Please design the holder that keeps a battery pack in place on the floor of a tracked robot. The pack is 186 × 98 × 76 mm with edges rounded to 4 mm, and weighs 2.6 kg. It drops in from above. A foam pad under the tray overhead presses it down, so the holder only has to stop it sliding.

The robot climbs stairs and bumps into things: take 5 g sideways in any direction, about 130 N. The floor under it is 3 mm aluminium sheet, part of a welded hull that is painted afterwards. Motors on both sides leave 110 mm between them, centred on the pack. The pack's plug comes out of one end, 44 mm above its base. Thirty a year.

A low tray welded to the floor is enough, since the pad holds the pack down. It is a cross cut from 2 mm 5052, which welds well to the aluminium floor, with four flanges bent up. The open corners mean no flange meets another and no corner needs welding.

Inside it measures 187 × 99 mm, so the pack has 0.5 mm a side. The 2 mm inside bend radius is smaller than the pack's 4 mm edges, so the pack sits flat. Outside it is 103 mm wide, within the 110 mm between the motors.

The flanges stand 16 mm high, well below the plug. The worst case is 130 N at the top of an 87 mm wide end flange: 130 × 14 / (87 × 2² / 6) = 31 MPa, far below the sheet's yield.

The model, in build123d:

```python
"""Battery cradle."""

from collections import namedtuple
from build123d import *

SKIN_T = 3
BEND_R = 3
CRADLE_T = 2
CRADLE_H = 16
Unit = namedtuple("Unit", "size sockets")  # a bought box; each socket is (end in x, y, z, diameter)
PACK_LEAD_Y = -42
PACK = Unit((186, 98, 76), {"power": (1, PACK_LEAD_Y, 44, 13)})


def bent_section(line, t=SKIN_T, r=BEND_R):
    """A sheet's section from its outside corners, with the metal to the left of the line."""
    corners = [Vector(*p) for p in line]
    normals = [Vector(0, 0, 1).cross(b - a).normalized() for a, b in zip(corners, corners[1:])]
    inside = [p + (m + n) * (t / (1 + m.dot(n))) for p, m, n in zip(corners, normals[:1] + normals, normals + normals[-1:])]
    with BuildSketch(Plane.XZ) as sketch:
        with BuildLine():
            FilletPolyline(*corners, radius=r + t)
            FilletPolyline(*inside, radius=r)
            Line(corners[0], inside[0])
            Line(corners[-1], inside[-1])
        make_face()
    return sketch.sketch


CRADLE_FLAT = (PACK.size[0] + 1 - 2 * CRADLE_T, PACK.size[1] + 1 - 2 * CRADLE_T)  # between the bends

with BuildPart() as part:
    for turn, span, width in ((0, PACK.size[0] + 1, CRADLE_FLAT[1]), (90, PACK.size[1] + 1, CRADLE_FLAT[0])):
        half = span / 2 + CRADLE_T
        channel = bent_section([(-half, CRADLE_H), (-half, 0), (half, 0), (half, CRADLE_H)], CRADLE_T, CRADLE_T)
        extrude(channel.rotate(Axis.Z, turn), width / 2 - 2 * CRADLE_T, both=True)

result = part.part
```
